One gearmotor on a gantry's top beam must raise both ends of a crossbeam together, and this shaft links it to two screw jacks. Measured from one end of the space, jack hubs lie from 11 to 89 mm and from 2,021 to 2,099 mm, and the motor's hub from 285 to 362 mm. All have 14 mm bores and keyways for 5 x 5 x 25 mm keys. Their accessible ends are at 89, 285 and 2,021 mm. Bushes of 14 mm bore stand at about 885, 1,430 and 1,950 mm. The shaft turns at 600 rpm with up to 3 N m, and one turn lifts the crossbeam 0.8 mm. It is pushed in from one end after everything else is mounted. Six a year, for a dry laboratory.

Since every bore is 14 mm and the shaft is threaded through them all, I keep it one diameter: bright C45 bar, sawn to 2,110 mm, which leaves 11 mm beyond each jack.

The keys can't go in with the shaft, because they would foul the bushes. Each of the three key seats is therefore 53 mm long, with 26 mm under the hub and 27 mm outside it. The fitter lays the key in the open part and pushes it home.

Over the 1.66 m from motor to far jack, 3 N m twists the bar by about 1°. At 0.8 mm per turn the crossbeam tips by only 0.002 mm. The longest span between bushes is about 545 mm, where a 14 mm bar whirls near 5,700 rpm, far above the 600 rpm it runs at.

CAD program (CadQuery, mm):

```python
"""Jack shaft."""

import cadquery as cq

X = cq.Vector(1, 0, 0)
Z = cq.Vector(0, 0, 1)
SHAFT_D = 14
KEY_W = 5
KEY_L = 25
KEY_DEEP = 3
WORM_L = 63
SLEEVE_OUT = 14
JACK_Y = 1016
JACK_SHAFT_L = 2110
JACK_WORM_HALF = 28
HUB_COLLAR = 22
MOUNT_Y = -693


def slot(plane, ends, width, depth):
    """A slot with round ends, along a plane's x and into the material behind it."""
    return cq.Workplane(plane).center(middle(ends), 0).slot2D(span(ends), width).extrude(-depth)


def span(limits):
    return limits[1] - limits[0]


def middle(limits):
    return (limits[0] + limits[1]) / 2


def key_seat(collar, way):
    """Along a shaft: under a hub whose collar ends there, and as far again outside, where the key is laid in."""
    return sorted((collar - way * (KEY_L + 1), collar + way * (KEY_L + 2)))


def cross_seats(length, hubs):
    """For the gearmotor, and for two hubs whose collars end so far from the middle."""
    return [key_seat(length / 2 + y, way) for y, way in ((MOUNT_Y - WORM_L - SLEEVE_OUT, -1), (-hubs, 1), (hubs, -1))]


JACK_SEATS = cross_seats(JACK_SHAFT_L, JACK_Y - JACK_WORM_HALF - HUB_COLLAR)
length = JACK_SHAFT_L
seats = JACK_SEATS

shaft = cq.Workplane("XY").circle(SHAFT_D / 2).extrude(length)
for ends in seats:
    shaft = shaft.cut(slot(cq.Plane(origin=(SHAFT_D / 2, 0, 0), xDir=Z, normal=X), ends, KEY_W, KEY_DEEP))

result = shaft
```
